The rear housing of a thruster pod keeps 3.07 MPa of sea water out and carries nozzle, shaft bearing and seal. Distances run aft from its front edge, mm.

- Pod tube: 57 outside. Its 50.1 land, with an O-ring at 2 to 5.6, and M48 × 1.5 thread at 10 to 18 enter the part.
- A motor mount's flange, 46 × 3, lies on the tube's end at 18 and must be clamped. Behind it the mount is 43.45 across to 43, then 24 to 79.
- Nozzle hub: from 89 to 122, 43.7 outside at its front, bore 22.1, with a centring recess 36 across and 3 deep. An M22 × 1 nut follows; its tail has an 18 bore, to 148.
- Bearing 4 × 13 × 5, from 134.5, takes the propeller's side load from the 4 mm shaft.
- Seal cartridge: spigot 15.4 × 8, entering from the end at 148.
- Flow past it should stay smooth. 600 a year.

Pressure, threads and bearing seats all want a round part with true bores, so the cone is turned from 6061-T6 bar and anodised. The inside and wide end come first, then the tail and stem.

The outside follows one arc of radius 600, from 57 at the tube to 43.7 at the nozzle, so there is no step in the flow. Inside, a 50.2 bore takes the O-ring, the thread follows, and a shoulder at 21 clamps the mount's flange. The 43.5 bore behind it centres the mount.

Two wider chambers save weight. The body's wall is thinnest at 56, 2.6 mm, where hoop stress is 3.07 × 25.9 / 2.6 = 31 MPa, far below the alloy's yield.

A 35.9 step centres the nozzle, and the 22 stem carries its nut. The bearing is pressed into a 12.99 seat just ahead of the cartridge, so propeller side load does not reach the seals. Round the cartridge the stem is 1.2 thick.

The part in CadQuery (millimetres):

```python
"""Tail cone."""

import math
import cadquery as cq

SLIP = 0.1  # play of a spigot in its bore
LEAD_IN = 0.5
POD_D = 57
TAIL_ARC_R = 600
TUBE_X = 65
TUBE_L = 118
CONE_CHAMBERS = [(49, 24, 38), (46.5, 44, 56)]
CONE_THREAD = (48, 1.5)
CONE_SEAL_D = 50.2
CONE_X = 165
HUB_X = 254
NOZZLE_NUT_X = 287
CARTRIDGE_X = 313
CONE_BORE, CONE_PASSAGE, HUB_SEAT_D, STEM_THREAD, STEM_END_D = 43.5, 11, 36, (22, 1), 18
MOUNT_X = TUBE_X + TUBE_L
SHAFT_BEARING = (4, 13, 5)  # 624
BEARING_PRESS = 0.01
CARTRIDGE_SEAT = 15.5
CARTRIDGE_SPIGOT = 8
TAIL_BEARING_X = CARTRIDGE_X - CARTRIDGE_SPIGOT - 0.5 - SHAFT_BEARING[2]


def tail(x):
    """The profile point of the pod's tail at a station; z = 0 at CONE_X."""
    return (POD_D / 2 - TAIL_ARC_R + math.sqrt(TAIL_ARC_R**2 - (x - CONE_X) ** 2), x - CONE_X)


MOUNT_FLANGE = (46, 3)
CONE_WAIST, CONE_FLOOR, CONE_FLOOR_D, CONE_DRILL = 68, 84, 39, 25
STEM_THREAD_AT = (NOZZLE_NUT_X - CONE_X - 1, NOZZLE_NUT_X - CONE_X + 9)

hub, end, shoulder = HUB_X - CONE_X, CARTRIDGE_X - CONE_X, MOUNT_X - CONE_X + MOUNT_FLANGE[1]

# the hub seat and the stem, from the tail to the end
hub_r, stem_r, end_r = (HUB_SEAT_D - SLIP) / 2, STEM_THREAD[0] / 2, (STEM_END_D - SLIP) / 2
outside = [
    (hub_r, hub),
    (hub_r, hub + 2.5 - LEAD_IN),
    (hub_r - LEAD_IN, hub + 2.5),
    (stem_r, hub + 2.5),
    (stem_r, STEM_THREAD_AT[1] - 0.8),
    (stem_r - 0.8, STEM_THREAD_AT[1]),
    (end_r, STEM_THREAD_AT[1]),
    (end_r, end),
]

# the bores, from the end back to the mouth
seat_r, bearing_r = CARTRIDGE_SEAT / 2, (SHAFT_BEARING[1] - BEARING_PRESS) / 2
seat = end - CARTRIDGE_SPIGOT - 0.5
drill_tip = CONE_FLOOR + (CONE_DRILL - CONE_PASSAGE) / 2 / math.tan(math.radians(59))
inside = [
    (seat_r + LEAD_IN, end),
    (seat_r, end - LEAD_IN),
    (seat_r, seat),
    (bearing_r + 0.3, seat),
    (bearing_r, seat - 0.3),
    (bearing_r, TAIL_BEARING_X - CONE_X),  # this bearing takes the propeller's side load off the seals
    (CONE_PASSAGE / 2, TAIL_BEARING_X - CONE_X),
    (CONE_PASSAGE / 2, drill_tip),
    (CONE_DRILL / 2, CONE_FLOOR),
    (CONE_FLOOR_D / 2, CONE_FLOOR),
    (CONE_BORE / 2, CONE_WAIST),
]
for d, z0, z1 in reversed(CONE_CHAMBERS):
    inside += [(CONE_BORE / 2, z1), (d / 2, z1), (d / 2, z0), (CONE_BORE / 2, z0)]
thread_r, seal_r = CONE_THREAD[0] / 2, CONE_SEAL_D / 2
inside += [
    (CONE_BORE / 2, shoulder),
    (thread_r + 0.3, shoulder),
    (thread_r + 0.3, shoulder - 4),
    (thread_r, shoulder - 4),
    (thread_r, 9),
    (seal_r, 9),
    (seal_r, 0.8),
    (seal_r + 0.8, 0),
]

result = (
    cq.Workplane("XZ")
    .moveTo(*tail(CONE_X))
    .threePointArc(tail((CONE_X + HUB_X) / 2), tail(HUB_X))
    .polyline(outside + inside, includeCurrent=True)
    .close()
    .revolve(360, (0, 0, 0), (0, 1, 0))
)
```
